Behind the chest pad of a patient lifter is a 3 mm steel board, which four spacers hold off an 8 mm steel chest plate. Between board and plate lie a pair of 8 mm thick arm brackets, with bolt heads 5 mm high on top, and these must turn freely when the machine is set to a user. M6 × 20 screws come through the plate from behind. The spacers stand in two rows 52.5 mm apart. The user's weight, 981 N, acts 64 mm ahead of the plate's front face and, with the plate leaning 15° from upright, mostly along it. The pad comes off for repair, so the spacers stay with the board. 4,000 a year are wanted.

Bracket and bolt head need 13 mm. With 2 mm to spare and the board's own 3 mm, the post is 18 mm long: it passes through the board, ends flush with its front, and is welded there.

It is plain 14 mm round steel, sawn to length and tapped M6 right through. S355 welds well to the board, and no other machining is needed.

The load along the plate is 981 × cos 15° = 947 N. It tips the pad with 947 × 64 = 60.6 N·m, which pulls each upper screw with 60,600 / 52.5 / 2 = 577 N, about 29 MPa in an M6 thread. The screw has 20 − 8 = 12 mm of thread in the post and ends 3 mm short of the board. The 14 mm diameter gives a wall of 4 mm round the thread and a broad foot on the plate.

The part in build123d (millimetres):

```python
"""Pad post."""

import math
from build123d import *

PAD_POST_D = 14
PAD_POST_L = 18


def sin(degrees):
    return math.sin(math.radians(degrees))


def tan(degrees):
    return math.tan(math.radians(degrees))


def rounded_line(points, closed=False):
    """Lines and arcs through corners (x, y) or (x, y, radius)."""
    spots, pieces = [Vector(p[0], p[1]) for p in points], []
    for i, (point, at) in enumerate(zip(points, spots)):
        if len(point) < 3 or not point[2]:
            pieces.append((at, None, at))
            continue
        back, on = (spots[i - 1] - at).normalized(), (spots[(i + 1) % len(spots)] - at).normalized()
        half = back.get_angle(on) / 2
        reach = point[2] / tan(half)
        pieces.append((at + back * reach, at + (back + on).normalized() * (point[2] / sin(half) - point[2]), at + on * reach))
    edges = []
    for i, (start, middle, end) in enumerate(pieces):
        if middle is not None:
            edges.append(Edge.make_three_point_arc(start, middle, end))
        if closed or i + 1 < len(pieces):
            edges.append(Edge.make_line(end, pieces[(i + 1) % len(pieces)][0]))
    return Wire(edges)


def outline(points):
    """A face inside corners (x, y) or (x, y, radius)."""
    area = sum(a[0] * b[1] - a[1] * b[0] for a, b in zip(points, [*points[1:], points[0]]))
    return Face(rounded_line(points if area > 0 else points[::-1], closed=True))


def turned(profile):
    """A piece about z from its half section (radius, z)."""
    with BuildPart() as piece:
        revolve(Plane.XZ * outline(profile), Axis.Z)
    return piece.part


bore = 6
outer = PAD_POST_D
length = PAD_POST_L

result = turned([(bore / 2, 0), (outer / 2, 0), (outer / 2, length), (bore / 2, length)])
```
